Inside a sewer camera's tube the camera turns freely about the tube's axis and must hang upright by gravity alone. This part supplies the pull.
- It is fixed to the back of a 46 mm disc that turns with the camera. The disc is 5 mm thick and has two 3.4 mm holes on a 19 mm radius, 15° to the left of straight down and 60° to the right, seen from the front; M3 x 12 screws come through from the front.
- Fixed parts round it: a 28 mm barrel on the axis, the tube's 48 mm bore, and a wall 24 mm behind the disc.
- Friction to overcome: 1 N mm from a slip ring, and a little from two small ball bearings.
- Aim: upright within 10°.
- Dry, closed room.
- 30 a year.

To hang within 10° against 1 N mm, the part must give at least 1 / sin 10° = 5.8 N mm when turned on its side, and more for the bearings. The room is small, so it is filled where it helps.

A half ring is the best shape, since anything above the axis would work against it. It has 23 mm outer and 15 mm inner radius, 1 mm clear of tube and barrel, and is 22 mm long, 2 mm clear of the wall behind.

In brass that is about 89 g with its centre 12.3 mm below the axis: 10.7 N mm, or about 5° of error from the slip ring. Aluminium would give 3.4 N mm and hang 17° off. Brass is also easily milled from a block.

Two M3 threads, 8.5 mm deep in the end face, take the 7 mm of screw that passes the disc.

The model, in CadQuery:

```python
"""Weight. Z is the tube's axis and points forward, to the disc's back at z = 22; -Y is down."""

import math
import cadquery as cq

PITCH = {2: 0.4, 3: 0.5, 4: 0.7, 5: 0.8, 6: 1, 8: 1.25, 10: 1.5}  # ISO coarse threads
CRADLE_D = 46
WEIGHT_BORE, WEIGHT_L, WEIGHT_SCREW_R, WEIGHT_SCREW_TURNS = 30, 22, 19, (-105, -30)


def tapped(d, thread):
    """A tapped hole, drilled three pitches deeper than its thread."""
    r = (d - PITCH[d]) / 2
    depth = thread + 3 * PITCH[d]  # at full diameter
    return (
        cq.Workplane("XZ")
        .polyline([(0, 0), (d / 2, 0), (d / 2, -thread), (r, -thread), (r, -depth), (0, -depth - 0.6 * r)])
        .close()
        .revolve(360, (0, 0), (0, 1))
    )


def polar(r, degrees):
    return r * math.cos(math.radians(degrees)), r * math.sin(math.radians(degrees))


WEIGHT_SPOTS = [polar(WEIGHT_SCREW_R, turn) for turn in WEIGHT_SCREW_TURNS]


def make_weight():
    outer, inner = CRADLE_D / 2, WEIGHT_BORE / 2
    weight = (
        cq.Workplane("XY")
        .moveTo(-outer, 0)
        .threePointArc((0, -outer), (outer, 0))
        .lineTo(inner, 0)
        .threePointArc((0, -inner), (-inner, 0))
        .close()
        .extrude(WEIGHT_L)
        .edges("|Z")
        .fillet(1)
    )
    for x, y in WEIGHT_SPOTS:
        weight = weight.cut(tapped(3, 8.5).translate((x, y, WEIGHT_L)))
    return weight


result = make_weight()
```
